- Seals two lids on the top of an outdoor vehicle's hull against rain and dust (IP65). One per vehicle, 12 a year.
- Datum: x from the middle, y along the hull. The hull's top face runs to x ±310 and from y -734 to 750.
- Front opening: 364 mm wide from y -709 to -640, then 558 mm wide to -325. Rear opening: 558 mm wide, y -275 to 721. The lids meet at y -300.
- The lids tighten on 34 loose metal rings, 14 mm across and 2.5 mm high. They stand at x ±294 (4 evenly spaced from y -722 to -312, 8 from -288 to 734), at x ±120 on those four end rows, and at (±207, -655).
- Switches and a socket pass through 36 mm holes at (-260, -243), (260, 304) and (-40, 683), and a 56 mm one at (-250, 304). The face has a 12 mm land round each.
- The lids come off for service.

With the rings setting the gap at 2.5 mm, the foam's thickness decides the squeeze. I take 4 mm closed-cell EPDM, which is pressed by 37 %. It follows a welded face that isn't quite flat, and soaks up no water.

It is cut as one frame for both lids. A 50 mm bar runs under their joint, so the slit between the lids lies on unbroken foam, and there are no butt joints to leak. The outline runs out to the hull's edge and so covers the tops of the side plates as well.

Each ring drops into a 14 mm hole, which also keeps it in place while a lid is off. Along the sides that leaves 9 mm of foam outside the ring and 8 mm inside. Round the switches the gasket follows the 12 mm lands, with the same 36 and 56 mm holes.

The model, in OpenSCAD:

```openscad
// Deck gasket.

$fn = 96;

HULL_HALF = 310;
TAIL_Y = 750;
SKIN_T = 4;
SIDE_T = 6;
GASKET_T = 4;
GASKET_SPACER_D = 14;
RIM_W = 25;
INNER_HALF = HULL_HALF - SIDE_T;
RIM_FRONT_Y = -734;
RIM_REAR_Y = TAIL_Y - SKIN_T;
LID_JOINT_Y = -300;
LID_SCREW_X = 294;
LID_SCREW_INSET = 12;
LID_MID_X = 120;
NOSE_BOLTS = [[-207, -655], [207, -655]];
CORNER_R = 5;

// Fittings on the rim: position, hole diameter, direction to the rim
ON_RIM = [
    [[-260, -243], 36, [-1, -1]],  // Stop button
    [[-250, 304], 56, [-1, 0]],    // Isolator
    [[260, 304], 36, [1, 0]],      // Reset button
    [[-40, 683], 36, [0, 1]],      // Charge socket
];
RIM_EAR_LAND = 12;

function evenly(first, last, count) =
    [for (k = [0:count - 1]) first + (last - first) * k / (count - 1)];

function lid_screws(front, rear, count) =
    let (rows = [front + LID_SCREW_INSET, rear - LID_SCREW_INSET])
    concat(
        [for (s = [-1, 1], y = evenly(rows[0], rows[1], count)) [s * LID_SCREW_X, y]],
        [for (s = [-1, 1], y = rows) [s * LID_MID_X, y]]
    );

NOSE_SCREWS = lid_screws(RIM_FRONT_Y, LID_JOINT_Y, 4);
DECK_SCREWS = lid_screws(LID_JOINT_Y, RIM_REAR_Y, 8);

module panel(half, front, rear) {
    translate([-half, front]) square([2 * half, rear - front]);
}

// Rounds inner and outer corners alike
module rounded(r) {
    offset(r = r) offset(r = -2 * r) offset(delta = r) children();
}

module rounded_rectangle(size, r) {
    offset(r = r) square([size[0] - 2 * r, size[1] - 2 * r], center = true);
}

module holes(points, diameter) {
    for (p = points) translate(p) circle(d = diameter);
}

module nose_hatch() {
    inside = INNER_HALF - RIM_W;
    ear_x = NOSE_BOLTS[1][0] - RIM_W;
    ear_y = NOSE_BOLTS[1][1] + 15;
    rounded(CORNER_R) {
        panel(ear_x, RIM_FRONT_Y + RIM_W, LID_JOINT_Y - RIM_W);
        panel(inside, ear_y, LID_JOINT_Y - RIM_W);
    }
}

module rim_ears() {
    for (f = ON_RIM) {
        reach = f[1] / 2 + RIM_EAR_LAND;
        shift = RIM_W * f[2];
        translate(f[0] + shift)
            rounded_rectangle([2 * (reach + abs(shift[0])), 2 * (reach + abs(shift[1]))], reach - 5);
    }
}

module deck_hatch() {
    difference() {
        rounded(CORNER_R)
            panel(INNER_HALF - RIM_W, LID_JOINT_Y + RIM_W, RIM_REAR_Y - RIM_W);
        rim_ears();
    }
}

// The frame round the two hatches, as the rim and its gasket have it.
module rim_frame(half, rear, screw, bolt) {
    difference() {
        panel(half, RIM_FRONT_Y, rear);
        nose_hatch();
        deck_hatch();
        holes(concat(NOSE_SCREWS, DECK_SCREWS), screw);
        holes(NOSE_BOLTS, bolt);
    }
}

module passing_holes() {
    for (f = ON_RIM) holes([f[0]], f[1]);
}

linear_extrude(GASKET_T)
    difference() {
        rim_frame(HULL_HALF, TAIL_Y, GASKET_SPACER_D, GASKET_SPACER_D);
        passing_holes();
    }
```
